On top of a servo motor's frame, this hollow box carries the power receptacle and protects its leads from coolant. Take the receptacle's vertical axis and the frame's flat top as datums. The receptacle has a 41.3 mm square flange with holes for M3 screws in a 31.75 square, a back shell of 31.75 that reaches 9 mm down, and solder cups 5 mm below that; an O-ring of 32 x 1.5 seals it. M3 threads in the frame lie under the same four holes. Three phase leads enter by a window 21 wide, from 4 mm ahead of the axis to 19 behind it. An earth lug of 8.5 mm is screwed down 21.5 mm ahead. The rear bracket starts 25 mm behind, and the flange may sit up to 27.5 mm high. The frame's top is an unmachined extrusion, up to 0.2 mm out of flat. Box and receptacle must be earthed through metal. 6,000 a year.

The box must hold 14 mm of receptacle and still let the leads bend, so it is 27 mm high, with 13 mm left under the solder cups. Its base is 55 x 52 mm: 31 mm forward to take in the earth lug behind a 4.5 mm wall, and 24 mm back, 1 mm short of the bracket. Above a short skirt it narrows to 42 mm square, just over the receptacle's flange.

Die casting in A380 gives that shape with its draft. A pillar round each of the four screws presses the gasket down round its hole and shuts the hole off from the leads.

Underneath, a 1.2 mm lip stands on bare metal for the earth. Inside it a recess 1.5 mm deep takes a 2 mm gasket, thick enough to follow the uneven top. The O-ring lies in a step 1.2 mm deep, so the receptacle also seats on metal.

The part in CadQuery (millimetres):

```python
"""Pedestal."""

import math
import cadquery as cq

STOCK = 0.5  # on the machined faces of die castings
CORE_DRAFT = 3
CLEAR = {2: 2.2, 2.5: 2.9, 3: 3.4, 4: 4.5, 5: 5.5, 8: 9}
CORD_GROOVE_W = 2
CORD_SET = 1.2
POWER_SHELL = (41.3, 31.75, 34.9, 23, 31.75, 9)  # size 22, 1 3/8-18 UNEF
SHELL_PLAY = 0.6  # of the back shell in its hole
PEDESTAL_FRONT, PEDESTAL_BACK, PEDESTAL_W, PEDESTAL_TOP, PEDESTAL_H, SKIRT_H, PEDESTAL_R = 31, 24, 52, 42, 27, 9, 4
PEDESTAL_WALL, PEDESTAL_ROOF, PILLAR_D = 4.5, 4, 7.5
CORNER_CORE, CORNER_CORE_D, CORNER_CORE_DEEP = (19.5, 20.8), 3.8, 11  # blind holes that thin the rear corners
PEDESTAL_LIP, RECESS_R = 1.2, 6.5  # the lip round the gasket seats on bare metal: it earths the pedestal and sets the squeeze
PEDESTAL_GASKET_SET = 1.5
POWER_RING_BORE = 32  # the O-ring lies sunk, so that the receptacle's flange and its screws bear on metal


def square_of(side):
    return [(sx * side / 2, sy * side / 2) for sx, sy in ((1, 1), (-1, 1), (-1, -1), (1, -1))]


def lean(length, angle):
    return length * math.tan(math.radians(angle))


def rounded_rect(length, width, r, at):
    return cq.Sketch().rect(length, width).vertices().fillet(r).reset().moved(cq.Location(at))


PEDESTAL_L, PEDESTAL_MID = PEDESTAL_FRONT + PEDESTAL_BACK, (PEDESTAL_BACK - PEDESTAL_FRONT) / 2
SKIRT_IN = lean(SKIRT_H, 2)


def pedestal_form(wall, top):
    """Skirt and pyramid, thinner all round by wall, up to the height top."""
    share, r = (top - SKIRT_H) / (PEDESTAL_H - SKIRT_H), max(PEDESTAL_R - wall, 2)
    between = lambda low, high: low + (high - low) * share
    sections = []
    for z, mid, length, width in ((-STOCK, PEDESTAL_MID, PEDESTAL_L, PEDESTAL_W), (SKIRT_H, PEDESTAL_MID, PEDESTAL_L - 2 * SKIRT_IN, PEDESTAL_W - 2 * SKIRT_IN),
                                  (top, between(PEDESTAL_MID, 0), between(PEDESTAL_L - 2 * SKIRT_IN, PEDESTAL_TOP), between(PEDESTAL_W - 2 * SKIRT_IN, PEDESTAL_TOP))):
        more = 0.6 if wall and z < 0 else 0  # the core takes more draft
        sections.append(rounded_rect(length - 2 * wall + more, width - 2 * wall + more, r, (mid, 0, z)))
    return cq.Workplane("XY").placeSketch(*sections).loft(ruled=True)


POWER_HOLE_D, POWER_RING_SEAT_D = POWER_SHELL[4] + SHELL_PLAY, POWER_RING_BORE + 2 * CORD_GROOVE_W


def pedestal_pillars(width):
    """A pillar round each screw carries its load and shuts its hole off from the leads."""
    reach = 16
    pillars = []
    for x, y in square_of(POWER_SHELL[1]):
        wide = reach if x > 0 else 0
        pillars.append(rounded_rect(width + wide, width + reach, width / 2 - 0.25, (x + wide / 2, y + math.copysign(reach / 2, y), 0)))
    return pillars


def pedestal_recess():
    """The gasket's room inside the lip."""
    return rounded_rect(PEDESTAL_L - 2 * PEDESTAL_LIP, PEDESTAL_W - 2 * PEDESTAL_LIP, RECESS_R, (PEDESTAL_MID, 0, 0))


def pedestal_casting():
    roof = PEDESTAL_H - PEDESTAL_ROOF
    base = cq.Workplane("XY", origin=(0, 0, -STOCK))
    pillars = base.placeSketch(*pedestal_pillars(PILLAR_D)).extrude(roof + 1, taper=-2)
    room = pedestal_form(PEDESTAL_WALL, roof).cut(pillars)
    corner_cores = (
        cq.Workplane("XY", origin=(0, 0, -STOCK))
        .pushPoints([(CORNER_CORE[0], side * CORNER_CORE[1]) for side in (-1, 1)])
        .circle(CORNER_CORE_D / 2)
        .extrude(CORNER_CORE_DEEP, taper=CORE_DRAFT)
    )
    return pedestal_form(0, PEDESTAL_H + STOCK).cut(room).cut(corner_cores)


# the stock comes off the bottom and the top
machined = cq.Workplane("XY").box(2 * PEDESTAL_L, 2 * PEDESTAL_W, PEDESTAL_H, centered=(True, True, False))
recess = cq.Workplane("XY").placeSketch(pedestal_recess()).extrude(PEDESTAL_GASKET_SET)

pedestal = (
    pedestal_casting()
    .intersect(machined)
    .cut(recess)
    .faces(">Z")
    .workplane(origin=(0, 0, PEDESTAL_H))
    .pushPoints(square_of(POWER_SHELL[1]))
    .hole(CLEAR[3])
    .pushPoints([(0, 0)])
    .cboreHole(POWER_HOLE_D, POWER_RING_SEAT_D, CORD_SET, PEDESTAL_ROOF + 0.5)
)

result = pedestal
```
